On a lifting vehicle the platform's side tube ends 372 mm from the centre line, and the body's side is at 400. The strip between lies open to drips and splinters from the pallet.

Wanted: a cover for that strip, carried by the tube.
- The tube is 25 high, its top level with the pallet's underside. Its outer face is flat from 4 to 21 below that level.
- Cover the platform's full length of 1240; the tube itself is 1180 long. At each end a stop block carries the tube's outer face on for another 70, and stands from 25 below the pallet's underside to 25 above it.
- Nothing may touch the pallet, which overhangs the strip.
- Stay inside the 400.
- People pass close by with the platform between 765 and 1015 high, so leave no sharp corners.
- It bears no load except a knock. Two a vehicle, 240 a year.

A light roof is enough, so I bend it from 2 mm S235 sheet, with a single bend.

A 10 mm upright leg lies on the tube's outer face and is welded there. It starts 3 mm below the pallet's underside, so the pallet rests on the tube and never on the lip. From 13 below, the sheet runs outward and down to 25 below. That is a slope of about 26 degrees, which sends drips and chips away from the lift.

The edge ends at 397.9, which leaves 2.1 to the limit. An edge at 399.8 would cover nearly the whole strip, but that is too close to 400: one degree of error in the bend moves it by 0.2, and the tube's and the welds' tolerances come on top, so the lip could stand out past the body. The 2.1 left open lie over the body's own side sheet, outside the lift. The length is the platform's full 1240, 30 past the tube at each end, where the leg lies against the stop blocks. The two free corners are rounded to 10 for people who brush past.

The part in FreeCAD (millimetres):

```python
"""Rail lip."""

import FreeCAD as App
import Part
from FreeCAD import Vector

SIDE = 400
COVER_T = 2
PLATFORM_X = 272
PLATFORM_Y = 620
PALLET_RAIL = (100, 25)


def folded(points, t, r, y, length):
    """A sheet with one bend, t thick on the left of the XZ line through points, with inner radius r, from y along +Y."""
    line = [Vector(px, y, pz) for px, pz in points]
    ways = [(b - a).normalize() for a, b in zip(line, line[1:])]
    a, b = [Vector(-w.z, 0, w.x) for w in ways]
    inner = line[1] + (a + b) * (t / (1 + a.dot(b)))
    corners = line + [line[2] + b * t, inner, line[0] + a * t]
    sheet = Part.Face(Part.makePolygon(corners + corners[:1])).extrude(Vector(0, length, 0))
    for corner, radius in ((line[1], r + t), (inner, r)):
        middle = corner + Vector(0, length / 2, 0)
        bend = [e for e in sheet.Edges if e.CenterOfMass.distanceToPoint(middle) < 0.01]
        sheet = sheet.makeFillet(radius, bend)
    return sheet


x = PLATFORM_X + PALLET_RAIL[0]
lip = folded([(x, -3), (x, -13), (SIDE - 3, -PALLET_RAIL[1])], COVER_T, COVER_T, -PLATFORM_Y, 2 * PLATFORM_Y)
tips = [e for e in lip.Edges if abs(e.Length - COVER_T) < 0.01 and e.CenterOfMass.x > SIDE - 5]
lip = lip.makeFillet(10, tips)

result = lip
Part.show(result)
```
